Under the tail of a small robot car a sprung skid swings on two stub pins, and this part carries those pins beneath a flat circuit board. Measured from the board's underside and the hinge line, the pins are 2.4 mm thick and 2 mm long, on either side of a skid 6 mm wide and 2.4 mm thick, with their axis 1.3 mm down. The skid points rearward and swings from level to 19° down; its spring cup then comes to about 3 mm behind the hinge line. The board offers M2 threads 9 mm to each side on the hinge line, and two 1.6 mm holes 4.8 mm to each side and 2.6 mm ahead. With the car lifted, the pins push downward with 3.5 N in all. The floor is 9.4 mm below the board. Yearly need: 3,000; any mould must do without slides.

A closed bearing hole would need a slide in the mould. I leave the two pin pockets open at the top instead: the skid drops in, and the board closes them. The pockets are 2.6 mm wide, which gives the pins 0.1 mm all round, and 2.2 mm of material lies below them for the 3.5 N.

The part is moulded in ABS, since the load is small and the movement slow. A channel at least 6.2 mm wide runs right through for the skid. Its floor is 1.2 mm thick and clears the skid by about 0.2 mm at 19°.

The block ends 2.6 mm behind the hinge, short of the spring cup. It is 4.8 mm high, so 4.6 mm remains above the floor.

Two 1.6 mm ears take M2 screws. Two 1.5 mm pegs locate the part in the board's holes, so the screws only clamp. The block's sides slope by 3°, which lets the two mould halves shut on each other where the channel comes out.

The part in build123d (millimetres):

```python
"""Skid hanger. Hangs from the deck, which lies on z = 0 and shuts the skid's trunnions into their two pockets."""

from build123d import *

UP = (Align.CENTER, Align.CENTER, Align.MIN)
SIDES = (1, -1)  # left, right
DRAFT = 1
M2_CLEAR = 2.2
DOWEL_HOLE = 1.6
DOWEL_L = 1.5
DOWEL_SLIP = 0.1
DOWEL_LEAD = 0.3
SHUT_OFF = 3
SKID_W = 6
SKID_T = 2.4
SKID_PLAY = 0.1
TRUNNION_L = 2
SKID_DOWN = SKID_T / 2 + SKID_PLAY
HANGER_W, HANGER_H, HANGER_FRONT, HANGER_REAR, HANGER_WALL = 12.8, 4.8, 4, 2.6, 1.2
HANGER_HOLE_X, HANGER_EAR_W, HANGER_EAR_T, HANGER_DOWEL = 9, 4.8, 1.6, (4.8, -2.6)


def dowel(d, length=DOWEL_L):
    """A peg that stands on z = 0, with a lead-in."""
    with BuildPart(mode=Mode.PRIVATE) as peg:
        Cylinder(d / 2, length, align=UP)
        chamfer(peg.faces().sort_by(Axis.Z)[-1].edges(), DOWEL_LEAD)
    return peg.part


def hanger_block():
    with BuildPart(mode=Mode.PRIVATE) as block:
        with BuildSketch():
            with Locations((0, -HANGER_FRONT)):
                Rectangle(HANGER_W, HANGER_FRONT + HANGER_REAR, align=(Align.CENTER, Align.MIN))
        extrude(amount=-HANGER_H, taper=SHUT_OFF)
    return block.part


block, peg = hanger_block(), dowel(DOWEL_HOLE - DOWEL_SLIP)
with BuildPart() as hanger:
    with BuildSketch():
        SlotCenterToCenter(2 * HANGER_HOLE_X, HANGER_EAR_W)
    extrude(amount=-HANGER_EAR_T, taper=DRAFT)
    add(block)
    with BuildSketch(Plane.XZ.offset(-HANGER_W / 2)):
        with Locations((0, HANGER_WALL - HANGER_H)):
            Trapezoid(SKID_W + 4 * SKID_PLAY, HANGER_H, 90 + DRAFT, align=(Align.CENTER, Align.MIN))
    extrude(amount=HANGER_W, mode=Mode.SUBTRACT)
    with BuildSketch(Plane.YZ):
        SlotCenterPoint((0, 0), (0, -SKID_DOWN), SKID_T + 2 * SKID_PLAY)
    extrude(amount=SKID_W / 2 + TRUNNION_L + 2 * SKID_PLAY, both=True, mode=Mode.SUBTRACT)
    with GridLocations(2 * HANGER_HOLE_X, 0, 2, 1):
        Hole(M2_CLEAR / 2 + 0.05)
    with Locations(*[(s * HANGER_DOWEL[0], HANGER_DOWEL[1]) for s in SIDES]):
        add(peg)

result = hanger.part
```
